- Needed: 60,000 a year, two for each hand fret saw. Each bolt closes a clamp that pinches the end of the saw blade.
- Datum: the back face of a steel jaw 4 mm thick and 12 mm wide, soft annealed, with a 5.3 mm hole. The bolt enters from this face.
- The same bolt serves both clamps. In front of the jaw lie a 0.3 mm blade and a 2 mm plate; at the rear clamp, a 2 mm tang comes first. Tang hole 5.3 mm, plate hole 5.5 mm.
- A bought M5 wing nut, 6.5 mm high at its boss, goes on last and needs full thread.
- The blade's back rests against the bolt, 2.5 mm from its axis, from 4 mm in front of the datum.
- On the back face, a rivet's closed end, 4 mm across, stands 7.35 mm from the axis.
- Up to 1.5 N m on the nut. The bolt must neither turn nor fall out when the nut is off.
- Indoors, damp hands.

The bolt has to hold itself in a plain round hole. Its neck is 5.4 mm across and 2.8 mm long, and a straight knurl rolled on it raises ribs to 5.6 mm that cut into the softer jaw. That calls for a hardened bolt, so it is cold headed from 23MnB4, rolled, hardened to class 10.9 and blackened.

The neck stops inside the jaw. After a short run-out, 4.5 mm across, the M5 thread starts at 4 mm, exactly where the blade needs a 5 mm diameter to rest on.

The rear clamp sets the length: 4 + 2 + 0.3 + 2 + 6.5 = 14.8 mm, so 16 mm leaves 1.2 mm showing. The head is 10 mm across. It fits on the jaw and clears the rivet by 0.35 mm.

At 1.5 N m the pull is about 1,500 N, or 106 MPa in the thread. The grip of the knurl is to be tested.

The model, in OpenSCAD:

```openscad
// Bolt.

$fn = 96;

NECK_HOLE = 5.3;
BOLT_D = 5;
BOLT_L = 16;
BOLT_CHAMFER = 0.5;
HEAD_D = 10;
HEAD_H = 2.5;
HEAD_RIM = 0.8;
NECK_D = NECK_HOLE + 0.1;  // a straight knurl raises ribs of 5.6 on this neck, which cut into the softer jaw
NECK_L = 2.8;
NECK_LEAD = 0.3;
RUNOUT_D = 4.5;
RUNOUT_L = 1.2;

// domed head: a sphere centred on the axis, from the rim to the top
dome_h = HEAD_H - HEAD_RIM;
dome_r = (pow(HEAD_D / 2, 2) + pow(dome_h, 2)) / (2 * dome_h);
dome_angle = asin(HEAD_D / 2 / dome_r);
dome_steps = 24;

rotate_extrude()
    polygon(concat(
        [
            [0, -BOLT_L],
            [BOLT_D / 2 - BOLT_CHAMFER, -BOLT_L],
            [BOLT_D / 2, BOLT_CHAMFER - BOLT_L],
            [BOLT_D / 2, -NECK_L - RUNOUT_L],
            [RUNOUT_D / 2, -NECK_L - RUNOUT_L],
            [RUNOUT_D / 2, -NECK_L],
            [NECK_D / 2 - NECK_LEAD, -NECK_L],
            [NECK_D / 2, NECK_LEAD - NECK_L],
            [NECK_D / 2, 0],
            [HEAD_D / 2, 0],
            [HEAD_D / 2, HEAD_RIM],
        ],
        [
            for (i = [1 : dome_steps])
                let (a = dome_angle * (1 - i / dome_steps))
                [dome_r * sin(a), HEAD_H - dome_r + dome_r * cos(a)]
        ]
    ));
```
